- The straight inner part of a manipulator's outer arm, from the elbow to a bent round tube.
- Datum: elbow axis, x outwards along the arm.
- Below it lies a steel hub, 160 mm across. Its fixing screws come from above; the nearest heads behind the arm begin at x = -52, and those beside it stand 67 mm from the centre line.
- A 5 mm plate closes the inner end.
- The round tube, 88.9 mm outside, enters from x = 1,495 back to x = 1,345. An 8 mm plate on its inner end must be held at x = 1,337 to 1,345. An 8 mm collar at x = 1,495 to 1,503 is welded to this part's outer end and round the round tube.
- A 16 mm hose bundle rises at the elbow axis and runs on inside.
- Load: 4.0 kN m bending at the elbow, falling to about 1.5 kN m at x = 1,495.
- 60 arms a year.

A standard square tube gives a flat foot for the hub, room for the hoses and a socket for the round tube. I take 100 × 100 × 4 in S355. Its 92 mm inside takes the 88.9 mm tube, and its 100 mm width leaves the screws beside it free. At the elbow, 4.0 kN m on a section modulus of about 45,000 mm³ gives 88 MPa.

The tube is sawn to 1,533 mm. Only 38 mm of it lies behind the elbow axis, so that with its end plate it stays clear of the rear screws.

A 36 mm hole in the underside, on the elbow axis, lets the hoses in. At x = 1,341 a 10 mm hole through top and bottom allows plug welds to the round tube's inner plate, which no torch can reach otherwise. With the collar, that holds the round tube at both ends of its 150 mm overlap, so it takes its moment as a couple.

The part in build123d (millimetres):

```python
"""Second arm."""

from build123d import *

WEB_T = 8
ARM_SIDE = 100
ARM_WALL = 4
ARM_TAIL = 38
ARM_BOX = 1495
BUNDLE_HOLE = 36
NECK_LAP = 150
NECK_END, PLUG_WELD = ARM_BOX - NECK_LAP, 10
CUT = Mode.SUBTRACT
Z = Vector(0, 0, 1)


def hollow_section(w, h, wall):
    RectangleRounded(w, h, 2 * wall)
    RectangleRounded(w - 2 * wall, h - 2 * wall, wall, mode=CUT)


def peg(d, length, at, way, mode=Mode.ADD):
    add(Solid.make_cylinder(d / 2, length, Plane(at, z_dir=way)), mode=mode)


def drilled(d, depth, at, way):
    peg(d, depth, at, way, CUT)


with BuildPart() as arm:
    with BuildSketch(Plane.YZ.offset(-ARM_TAIL)):
        hollow_section(ARM_SIDE, ARM_SIDE, ARM_WALL)
    extrude(amount=ARM_TAIL + ARM_BOX)
    drilled(BUNDLE_HOLE, ARM_WALL, (0, 0, -ARM_SIDE / 2), Z)  # hose way
    drilled(PLUG_WELD, ARM_SIDE, (NECK_END - WEB_T / 2, 0, -ARM_SIDE / 2), Z)  # plug welds to the round tube's inner plate

result = arm.part
```
